- Hub of a driven wheel on a 15 t skate, four a skate, 800 a year.
- z runs outward from the face that meets the drive gear.
- Gear: a 68 mm spigot, 4 long, enters the core. The gear has eight holes for M6 screws on an 84 mm circle, at 30° and 60° in each quadrant, and four for 8 mm dowels on 82, at 0°, 90°, 180° and 270°. Any gear must fit any core.
- Polyurethane tyre: 140 outside, 10 thick, from z = 20 to 110, moulded on.
- Outer taper bearing: 68 mm cup, seated at z = 81. A 68 mm seal, 8 wide, follows from z = 101.
- A 59 mm sleeve runs through the middle.
- A fixed wall leaves an opening of at least 98 mm from z = 2 to 17; an end plate stands at z = 113.
- Loads: 37 kN radial, 22 kN sideways, 690 N m.

Everything here is round except the gear's holes, so the core is turned from thick C45 tube and then drilled. A 96 mm hub passes the fixed wall's opening with at least 1 mm all round. Beyond it the body is 120 mm, which leaves the tyre its 10 mm.

The bore is 60 mm, just over the sleeve. It opens to a 68 mm seat at both ends: 5 deep for the gear's spigot, and from z = 81 outward for bearing cup and seal. The step at 81 takes the bearing's thrust.

Side force tries to push the tyre off. Five grooves, 5 wide and 2 deep, key it to the core. They run right round, so they don't hold the 690 N m, and the core as drawn has no knurl: the tyre's bond must carry that torque. It makes 11.5 kN at the 60 mm radius, and most of that passes close to where the tyre touches the floor. With the tyre pressed in by about 1.6 mm, the patch is some 30 mm long and 90 wide, so the bond there sees up to about 4.3 MPa. Polyurethane well bonded to steel holds some 10 MPa. The surface must be grit-blasted and coated with bonding agent before the tyre is moulded on.

The M6 threads are 14 deep. The dowel holes are 8 mm, 13 deep, and bored true to the register within 0.02, because any gear must go on. A drilled pattern alone would wander too far for that.

CAD program (build123d, mm):

```python
"""Wheel core."""

import math
from build123d import *

PRESS = 0.04
WHEEL_D = 140
WHEEL_W = 90
TREAD = 10
HUB_D, HUB_H, CORE_BORE, SPIGOT_H = 96, 20, 60, 4
CORE_D, CORE_L = WHEEL_D - 2 * TREAD, HUB_H + WHEEL_W
GROOVES, GROOVE_PITCH, GROOVE_W, GROOVE_DEEP = 5, 16, 5, 2  # key the tread to its core
GROOVE_Z = [HUB_H + WHEEL_W / 2 + GROOVE_PITCH * (k - (GROOVES - 1) / 2) for k in range(GROOVES)]
TAPER_OD = 68
CUP_Z = (-20, 81)
GEAR_PCD = 84
DOWEL_PCD = 82
DOWEL_D = 8
DOWEL_IN = 12
DOWN = (Align.CENTER, Align.CENTER, Align.MAX)


def facing(point, way):
    """A place whose z points along way."""
    return Plane(origin=point, z_dir=way).location


def polar(r, angle, centre=(0, 0)):
    return centre[0] + r * math.cos(math.radians(angle)), centre[1] + r * math.sin(math.radians(angle))


def blind_hole(d, depth, drill=None):
    """A hole with the drill's cone, down from the current locations; with drill, a thread over its core hole."""
    core, deep = (drill, depth + 3 * (d - drill)) if drill else (d, depth)
    Cylinder(d / 2, depth, align=DOWN, mode=Mode.SUBTRACT)
    Cylinder(core / 2, deep, align=DOWN, mode=Mode.SUBTRACT)
    with Locations((0, 0, -deep)):
        Cone(0, core / 2, 0.3 * core, align=DOWN, mode=Mode.SUBTRACT)


def section(points):
    """The half section of a round piece, as (radius, z)."""
    with BuildSketch(Plane.XZ) as half:
        Polygon(*points, align=None)
    return half.sketch


def turned(profile):
    """A round piece from its outside and its bore, each from z = 0 upward."""
    outside, inside = profile
    with BuildPart() as piece:
        revolve(section(outside + (inside or [(0, outside[0][1]), (0, outside[-1][1])])[::-1]), Axis.Z)
    return piece.part


CUP_SEAT = (TAPER_OD - PRESS) / 2
CORE_PROFILE = ([(HUB_D / 2, 0), (HUB_D / 2, HUB_H), (CORE_D / 2, HUB_H), (CORE_D / 2, CORE_L)],
                [(CUP_SEAT + 1, 0), (CUP_SEAT, 1), (CUP_SEAT, SPIGOT_H + 1), (CORE_BORE / 2, SPIGOT_H + 1), (CORE_BORE / 2, CUP_Z[1]), (CUP_SEAT, CUP_Z[1]), (CUP_SEAT, CORE_L - 1), (CUP_SEAT + 1, CORE_L)])
GEAR_SCREWS = [polar(GEAR_PCD / 2, 30 * k) for k in range(12) if k % 3]
GEAR_DOWELS = [polar(DOWEL_PCD / 2, 90 * k) for k in range(4)]
GEAR_THREAD_DEEP = 14


def tread_keys():
    """The rings by which the tread lies in the grooves of its core."""
    with BuildPart() as keys:
        with BuildSketch(Plane.XZ):
            with Locations(*[((CORE_D - GROOVE_DEEP) / 2, z) for z in GROOVE_Z]):
                Rectangle(GROOVE_DEEP, GROOVE_W)
        revolve(axis=Axis.Z)
    return keys.part


with BuildPart() as core:
    add(turned(CORE_PROFILE))
    add(tread_keys(), mode=Mode.SUBTRACT)
    with Locations(*[facing((*at, 0), (0, 0, -1)) for at in GEAR_SCREWS]):
        blind_hole(6, GEAR_THREAD_DEEP, 5)
    with Locations(*[facing((*at, 0), (0, 0, -1)) for at in GEAR_DOWELS]):
        blind_hole(DOWEL_D, DOWEL_IN + 1)

result = core.part
```
